Design the pinion on the 1 kW servo motor that rolls a robot's forearm. The motor's shaft is 19 mm, with a 6 mm key, and stands 42 mm out from its shoulder; an M6 thread in its end takes a screw and a 25 mm washer. Measured from that shoulder, the driven gear (module 2, 60 teeth, axis 92 mm away) lies from 31 to 45. A second gear, also module 2 with 60 teeth and 124 mm across, on the same far axis, turns between 14 and 28 and must not be touched in running. Motor and pinion go in together through a 70 mm hole. Torque is 3.18 N m, 9.55 at peak, at up to 4,453 rpm, reversing all day in grease. The ratio is 1.875. One per robot, 800 robots a year.

A ratio of 1.875 to 60 teeth gives 32 teeth. Their tips measure 68 mm, so the pinion passes the 70 mm hole with 1 mm a side and the motor comes out complete for service. On the way its teeth overlap the second gear's by 34 + 62 − 92 = 4 mm. Both have module 2, so they slide through each other's gaps once the pinion is turned to suit. Only 31 − 28 = 3 mm lies between the two gears, so for 14 − 3 = 11 mm of the way the pinion is in both. One gear must therefore be turned first, until its teeth are in line with the other's.

The teeth sit at the far end, on the last 14 of 45 mm. Behind them the hub is only 32 mm across. The second gear reaches to 92 − 62 = 30 mm from this axis, so 14 mm stays free. The keyway leaves 3.7 mm of hub wall.

The pinion is 3 mm longer than the shaft. The end washer therefore bears on the pinion and clamps it against the motor's shoulder.

Peak tooth force is 9.55 / 0.032 = 298 N, about 30 MPa at the tooth root. That is little, but the teeth run fast and reverse, so the piece is 16MnCr5, hobbed, case-hardened and ground. 0.1 mm is taken off the teeth for backlash.

The model, in CadQuery:

```python
"""Roll pinion."""

import math
import cadquery as cq

LEAD = 0.6  # lead-in of bores and spigots
BACKLASH = 0.1  # taken off each gear's teeth

SHAFT = 19
SHOULDER = 3
KEY_WIDTH, KEY_DEPTH = 6, 2.8  # DIN 6885: width, depth in the hub
PLATE_REAR = 135
DRIVE_MODULE = 2
DRIVE_PINION = 32
DRIVE_FACE = 14
ROLL_GEAR_X = 169
PINION_HUB = 32
PINION_X = PLATE_REAR + SHOULDER
PINION_LENGTH = ROLL_GEAR_X + DRIVE_FACE - PINION_X


def polar(radius, angle):
    return (radius * math.cos(math.radians(angle)), radius * math.sin(math.radians(angle)))


def tips(module, teeth):
    return module * (teeth + 2)


PINION_TIPS = tips(DRIVE_MODULE, DRIVE_PINION)


def flank(module, teeth):
    """Radius and half angle of a 20 degree involute tooth, from where the involute begins to the tip."""
    def involute(angle):
        return math.tan(angle) - angle

    pitch, pressure = module * teeth / 2, math.radians(20)
    base = pitch * math.cos(pressure)
    low = max(base, pitch - 1.25 * module)
    radii = [low + (pitch + module - low) * (k / 4) ** 1.3 for k in range(5)]
    return [(r, math.degrees((math.pi * module / 2 - BACKLASH) / 2 / pitch + involute(pressure) - involute(math.acos(base / r)))) for r in radii]


start = PINION_LENGTH - DRIVE_FACE
hub, tip, bore = PINION_HUB / 2, PINION_TIPS / 2, SHAFT / 2

half, root = 180 / DRIVE_PINION, DRIVE_MODULE * (DRIVE_PINION / 2 - 1.25)
side = [(r, half - angle) for r, angle in flank(DRIVE_MODULE, DRIVE_PINION)]
left = [polar(r, angle) for r, angle in side]
right = [polar(r, -angle) for r, angle in side]

gap = (
    cq.Workplane("XY", origin=(0, 0, start))
    .moveTo(*polar(root, -side[0][1]))
    .threePointArc((root, 0), polar(root, side[0][1]))
    .lineTo(*left[0])
    .spline(left[1:], includeCurrent=True)
    .lineTo(side[-1][0] + DRIVE_MODULE, 0)
    .lineTo(*right[-1])
    .spline(right[-2::-1], includeCurrent=True)
    .close()
    .extrude(DRIVE_FACE)
    .val()
)
gaps = (
    cq.Workplane("XY")
    .polarArray(0, half, 360, DRIVE_PINION)
    .eachpoint(lambda place: gap.moved(place))
)

wheel = (
    cq.Workplane("XZ")
    .polyline([
        (hub - LEAD, 0),
        (hub, LEAD),
        (hub, start),
        (tip, start),
        (tip, PINION_LENGTH - LEAD),
        (tip - LEAD, PINION_LENGTH),
        (bore + LEAD, PINION_LENGTH),
        (bore, PINION_LENGTH - LEAD),
        (bore, LEAD),
        (bore + LEAD, 0),
    ])
    .close()
    .revolve(360, (0, 0, 0), (0, 1, 0))
    .cut(gaps)
)

keyway = cq.Workplane("XY").box(bore + KEY_DEPTH, KEY_WIDTH, PINION_LENGTH, centered=(False, True, False))

result = wheel.cut(keyway)
```
